The upper end of a servo's centre pin needs a bearing sleeve in the plastic lid. Zero is the flat top of the gear wheel that turns below it.

The pin is fixed, 1.985 mm across, chamfered 0.3 and ends at +2.1 mm. The lid is lowered over it blind, and it must slide in. The wheel has a dish 7.6 mm across and 0.8 deep round the pin; it may rub lightly on the sleeve's end and needs 0.1 mm of play there.

The lid can offer a boss up to 6.8 mm across, reaching into the dish. Its outer skin is at +3.05 mm at the lowest and must keep 0.6 mm of plastic. At stall the pin pushes sideways with 200 N, without turning. Greased, indoors; 60,000 a year.

Length is what this sleeve lacks, so it uses the dish. Its end face lies 0.7 below the wheel's top, 0.1 clear of the dish floor, and it runs 3.0 up to +2.3, leaving at least 0.75 of skin. Stopping above the wheel would cost about 0.8 of that length.

Less the chamfers, the pin bears over 2.2 mm: 200 / (2 × 2.2) = 45 MPa. That is fine for brass at rest but hard on plastic. The 4.0 outside diameter brings the pressure on the lid down to about 23 MPa and still leaves about 1.3 of boss round it.

It is turned from C360 bar with a 2.0 reamed bore. The bore's mouth is countersunk by 0.3 to catch the pin. The end that enters the lid first has a 0.3 chamfer; the thrust face has only 0.15, to keep its area.

CAD program (OpenSCAD, mm):

```openscad
// Long bush, drawn upside down: z = 0 is its thrust face, 0.7 below the wheel's top, and the end at z = -3 enters the lid first.

$fn = 96;

EDGE_R = 0.15;
LEAD_IN = 0.3;
BORE_D = 2.0;
BUSH_D = 4.0;
LONG_BUSH_L = 3.0;

length = LONG_BUSH_L;
edge = EDGE_R;

rotate_extrude()
    polygon([
        [BORE_D / 2, -length],
        [BUSH_D / 2 - LEAD_IN, -length],
        [BUSH_D / 2, -length + LEAD_IN],
        [BUSH_D / 2, -edge],
        [BUSH_D / 2 - edge, 0],
        [BORE_D / 2 + LEAD_IN, 0],
        [BORE_D / 2, -LEAD_IN]
    ]);
```
